- Shaft and pinion of the first compound gear in a servo. Datum: the thrust face at its free end, z toward the wheel it carries.
- Carries a brass wheel, bore 4.4, from z 2.7 to 4.2; the second thrust face is at 4.2.
- Drives a hardened wheel of 48 teeth, module 0.3, 20°, shift −0.25, face z 0.5 to 2.3, centre distance 9.3 mm.
- Runs in two brass bushes, bore 2.0 and 2.2 long, each 0.1 mm beyond its thrust face. A blind floor lies at z −2.4, the motor's face at 7.8.
- 0.19 N·m at stall for two seconds; up to 5,670 rpm.
- Greased, sealed, up to 70 °C outside.
- 30,000 a year.

With 62 teeth in the mesh and 48 on the wheel, 14 are left for the pinion, shifted +0.25 and 4.9 across. The tooth force is 0.19 / 0.0021 = 90 N. Over the 1.8 mm face, with a form factor of about 0.33, that is 90 / (1.8 × 0.3 × 0.33) = 500 MPa at the root, too much for brass. So it is 16MnCr5: turned, hobbed, case-hardened and ground.

Pins and teeth are one piece, which leaves no joint to run out. The teeth are cut through the full 4.2 mm. From z 2.7 they are turned down to 4.43, which gives a shoulder for the brass wheel and a serrated seat that bites into its bore.

The pins are 1.96 across, for 0.04 of running play. They are 2.1 and 2.3 long, so the first ends clear of the blind floor.

The part in CadQuery (millimetres):

```python
"""First pinion."""

import math
import cadquery as cq


class Mesh:
    def __init__(self, module, pinion, teeth, shift, pinion_d, wheel_d, z0, z1):
        self.module, self.pinion, self.teeth, self.shift = module, pinion, teeth, shift
        self.pinion_d, self.wheel_d, self.z0, self.z1 = pinion_d, wheel_d, z0, z1


class Key:
    def __init__(self, seat_l, tip_d, bore_d):
        self.seat_l, self.tip_d, self.bore_d = seat_l, tip_d, bore_d


LEAD_IN = 0.3
MESHES = [
    Mesh(0.3, 14, 42, 0.3, 4.95, 13, 40.4, 41.9),
    Mesh(0.3, 14, 48, 0.25, 4.9, 14.7, 42.3, 44.1),
    Mesh(0.4, 10, 35, 0.4, 5, 14.45, 39.7, 41.9),
    Mesh(0.5, 10, 34, 0.4, 6.25, 17.6, 35.9, 39.3),
    Mesh(0.6, 12, 35, 0.3, 8.7, 21.85, 30.5, 35.5),
]
BACKLASH = 0.03
RUNNING_PLAY = 0.04
GEAR_PRESS = 0.03
SEAT_D = {1: 4.4, 2: 4.4, 3: 5.8, 4: 8}  # the pinion's teeth, turned down: a serrated seat for its wheel
KEYS = {3: Key(0.9, 5.3, 4.6), 4: Key(1.4, 7.5, 6.6)}
HUB_D = {3: 3, 4: 4.8}
THRUST_Z0 = {1: MESHES[0].z0, 2: 39.2, 3: 35.4, 4: 30.2}  # each gear's lower thrust face
THRUST_Z1 = {1: 44.6, 2: MESHES[1].z1, 3: 44.4, 4: 42.2}  # and its upper one
JOURNAL_D = {1: (2, 2), 2: (2, 2), 3: (2.5, 2.5), 4: (4, 3)}
JOURNAL_L = {1: (2.1, 2.3), 2: (2.1, 2.5), 3: (3.3, 3.3), 4: (3.8, 3.8)}
SHAFT_CHAMFER = 0.3


def polar(origin, distance, angle):
    return origin[0] + distance * math.cos(math.radians(angle)), origin[1] + distance * math.sin(math.radians(angle))


def section(points):
    """The half section of a round piece, from (radius, z)."""
    return cq.Workplane("XZ").polyline(points).close()


def tooth_gap(module, teeth, shift, tip_d, pressure=20, backlash=BACKLASH, depth=1.25):
    """One gap between involute teeth, with a round root, about +x."""
    alpha, pitch_r = math.radians(pressure), module * teeth / 2
    base_r, root_r, tip_r = pitch_r * math.cos(alpha), pitch_r - module * (depth - shift), tip_d / 2 + 0.02
    foot_r = root_r + 0.3 * module
    thickness = module * (math.pi / 2 + 2 * shift * math.tan(alpha)) - backlash

    def flank(r):
        roll = math.acos(min(base_r / r, 1))
        half_tooth = thickness / (2 * pitch_r) + math.tan(alpha) - alpha - math.tan(roll) + roll
        return polar((0, 0), r, 180 / teeth - math.degrees(half_tooth))

    def opposite(point):
        return point[0], -point[1]

    foot, base, tip = flank(foot_r), flank(base_r), flank(tip_r)
    middle = flank(0.6 * base_r + 0.4 * tip_r)
    return (
        cq.Workplane("XY")
        .moveTo(*foot)
        .lineTo(*base)
        .threePointArc(middle, tip)
        .lineTo(tip_r + module, 0)
        .lineTo(*opposite(tip))
        .threePointArc(opposite(middle), opposite(base))
        .lineTo(*opposite(foot))
        .threePointArc((root_r, 0), foot)
        .close()
    )


def tooth_gaps(height, module, teeth, *form):
    """All gaps of a gear; a tooth points along +x."""
    gap = tooth_gap(module, teeth, *form).extrude(height).val()
    return cq.Workplane("XY").polarArray(0, 180 / teeth, 360, teeth).eachpoint(lambda loc: gap.moved(loc))


def pinion_heights(n):
    """Both ends of the wheel's seat and the far thrust face, from the free end of the teeth. Pinion 1 is fitted upside down."""
    wheel, end = MESHES[n - 1], THRUST_Z1[n] if n == 1 else THRUST_Z0[n]
    return *sorted(round(abs(z - end), 2) for z in (wheel.z0, wheel.z1)), round(THRUST_Z1[n] - THRUST_Z0[n], 2)


def pinion_section(n):
    """Pin, teeth, the wheel's seat, hub and pin, all in one."""
    tip, seat, c = MESHES[n].pinion_d / 2, (SEAT_D[n] + GEAR_PRESS) / 2, SHAFT_CHAMFER
    z0, z1, top = pinion_heights(n)
    (foot, head), (below, over) = [(d - RUNNING_PLAY) / 2 for d in JOURNAL_D[n]], JOURNAL_L[n]
    end = [(seat, z1 - LEAD_IN), (seat - 0.15, z1)]
    if n in KEYS:
        key, step = KEYS[n].tip_d / 2, z0 + KEYS[n].seat_l
        end = [(seat, step - 0.15), (key, step), (key, z1 - 0.15), (key - 0.15, z1), (HUB_D[n] / 2, z1), (HUB_D[n] / 2, top)]
    return [(0, -below), (foot - c, -below), (foot, c - below), (foot, 0), (tip - 0.1, 0), (tip, 0.1), (tip, z0), (seat, z0),
            *end, (head, top), (head, top + over - c), (head - c, top + over), (0, top + over)]


n = 1

mesh = MESHES[n]
pinion = (
    section(pinion_section(n))
    .revolve(360, (0, 0, 0), (0, 1, 0))
    .cut(tooth_gaps(pinion_heights(n)[1], mesh.module, mesh.pinion, mesh.shift, mesh.pinion_d))
)

result = pinion
```
